Job: half of a round cover that turns with a robot's column and hides a rolling cable hose. Two equal halves make the circle, so the yearly number is 200.

Heights are measured down from the underside of the column's disc, radii from the turning axis. Four lugs on the column carry the cover, two to each half, 39° to either side of the half's middle. Their outer faces are at radius 273.8, and each has an M8 thread 63 mm down. Below, a fixed drum of 534 mm outside diameter ends 163 mm down. The cover has to overlap it without touching while it turns. Fixed parts stand outside from radius 290, all at the robot's back, and reach up beside the cover. An ear on the disc, which turns with the cover, hangs 6 mm below the disc's underside from radius 281, some 60° from the middle of the rear half.

Loads are its own weight and a knock from a knee. The halves must come off sideways with the robot in place. Foam crumbs, no water.

A thin curved wall with two holes is a sheet part: laser-cut flat with its holes, then rolled. I use 2 mm DC01, which rolls evenly, stands a knee and takes paint. A half weighs about 2.3 kg.

The inside radius is 274 mm, so the sheet lies on the lugs with 0.2 mm to spare. The outside is 276 mm, 14 mm inside the fixed parts and almost 5 mm inside the ear. Toward the fixed drum there is 7 mm of air all round.

The sheet starts 1 mm under the disc and is 170 mm high. It ends 171 mm down and overlaps the drum by 8 mm, so there is no view of the hose from the side.

Each half spans 179.8°, not 180. That leaves about 1 mm at each seam, and the halves never fight each other when they are screwed on. The two 9 mm holes give the M8 screws some play.

The arm is first turned to point forward, so that the fixed parts are out of the way. Then the front half comes straight off. The rear one would catch the ear, which reaches 5 mm below its top edge. So it is slid round on the lugs to the front, once the other half is gone, and comes off there. They go on in the reverse order.

The model, in FreeCAD:

```python
"""Drum skirt. z is the turning axis and points up. z = 0 is the underside of the robot's base, 503 below the underside of the column's disc."""

import FreeCAD as App
import Part
from FreeCAD import Vector

O = Vector(0, 0, 0)
X = Vector(1, 0, 0)
Z = Vector(0, 0, 1)

DRUM_SHEET = 2
DISC_UNDER = 503
SKIRT_D = 552
SKIRT_BOTTOM = 332
SKIRT_HOLE_ANGLE = 39
SKIRT_SCREW_Z = 440
SHELL_ARC = 179.8


def shell(d, bottom, top, middle, holes, hole_d, hole_z):
    half = Part.makeCylinder(d / 2, top - bottom, Vector(0, 0, bottom), Z, SHELL_ARC)
    half = half.rotated(O, Z, middle - SHELL_ARC / 2)
    # the seam of the inner cylinder lies on the open side
    inner = Part.makeCylinder(d / 2 - DRUM_SHEET, top - bottom + 2, Vector(0, 0, bottom - 1), Z)
    half = half.cut(inner.rotated(O, Z, middle + 180))
    for a in holes:
        drill = Part.makeCylinder(hole_d / 2, 2 * DRUM_SHEET, Vector(d / 2 - 2 * DRUM_SHEET, 0, hole_z), X)
        half = half.cut(drill.rotated(O, Z, a))
    return half.removeSplitter()


DRUM_SKIRT = (SKIRT_D, SKIRT_BOTTOM, DISC_UNDER - 1, 0, (-SKIRT_HOLE_ANGLE, SKIRT_HOLE_ANGLE), 9, SKIRT_SCREW_Z)

result = shell(*DRUM_SKIRT)
Part.show(result)
```
